The return terminal of a high-voltage supply is a brass stud through the steel rear wall. Design the insulating body that holds it, so that the return current can't stray into the wall. Distances are along the stud's axis from the wall's outer face, outward positive.

- Wall: 1.5 mm thick, with a 24 mm hole.
- Insulating plate on the wall, from 0 to +2 mm: a 16.3 mm hole with one flat 6.15 mm from the axis. Four screw heads, 5 mm in diameter, sit on it at the corners of a 21.5 mm square.
- Stud: its 14 mm collar bears on your part at +14 mm. Below the collar it has a knurl with 8.3 mm crests down to +6.6 mm, then a 7.8 mm shank. An M6 nut draws it tight from inside, bearing at −7 mm.

Users tighten a knob on the stud by hand, and neither stud nor body may turn. Indoors, 0 to 35 °C. We build 300 a year.

Black acetal, turned from bar, insulates the stud and needs no mould at 300 a year. It is also tough enough to take a pressed-in knurl.

The neck is threaded M16 × 1 and passes the plate's hole. A flat 6 mm from the axis keys it there, so the knob's torque goes into the plate. The neck reaches 9 mm below the shoulder: 2 mm for the plate, 5 mm for a plastic nut and 2 mm over. The nut sits inside the wall's 24 mm hole and clamps the plate alone.

The 25 mm shoulder clears the four screw heads by 0.2 mm. Above it a 21 mm nose carries the collar at 14 mm. Both outer rims are rounded 1.5 mm.

An 8 mm bore runs right through. The knurl bites only in the thick upper part, where at least 5 mm of wall surrounds it. The neck has just 2 mm behind its flat, and there the shank is loose in the bore.

CAD program (CadQuery, mm):

```python
"""Post bush."""

import cadquery as cq

PLATE_T = 2
NECK_D = 16
NECK_END = -7
NECK_FLAT = 6
BUSH_D, BUSH_STEP, BUSH_NOSE_D, BUSH_TOP, BUSH_R, BUSH_BORE = 25, 8, 21, 14, 1.5, 8
BESIDE = (True, False, False)

bush = (
    cq.Workplane("XY", origin=(0, 0, NECK_END))
    .circle(NECK_D / 2)
    .extrude(PLATE_T - NECK_END)
    .faces(">Z")
    .workplane()
    .circle(BUSH_D / 2)
    .extrude(BUSH_STEP - PLATE_T)
    .faces(">Z")
    .edges()
    .fillet(BUSH_R)
    .faces(">Z")
    .workplane()
    .circle(BUSH_NOSE_D / 2)
    .extrude(BUSH_TOP - BUSH_STEP)
    .faces(">Z")
    .edges()
    .fillet(BUSH_R)
    .faces("<Z")
    .edges()
    .chamfer(0.5)
    .faces(">Z")
    .workplane()
    .hole(BUSH_BORE)
)

flat = cq.Workplane("XY", origin=(0, NECK_FLAT, NECK_END)).box(
    NECK_D, 2, PLATE_T - NECK_END, centered=BESIDE
)

result = bush.cut(flat)
```
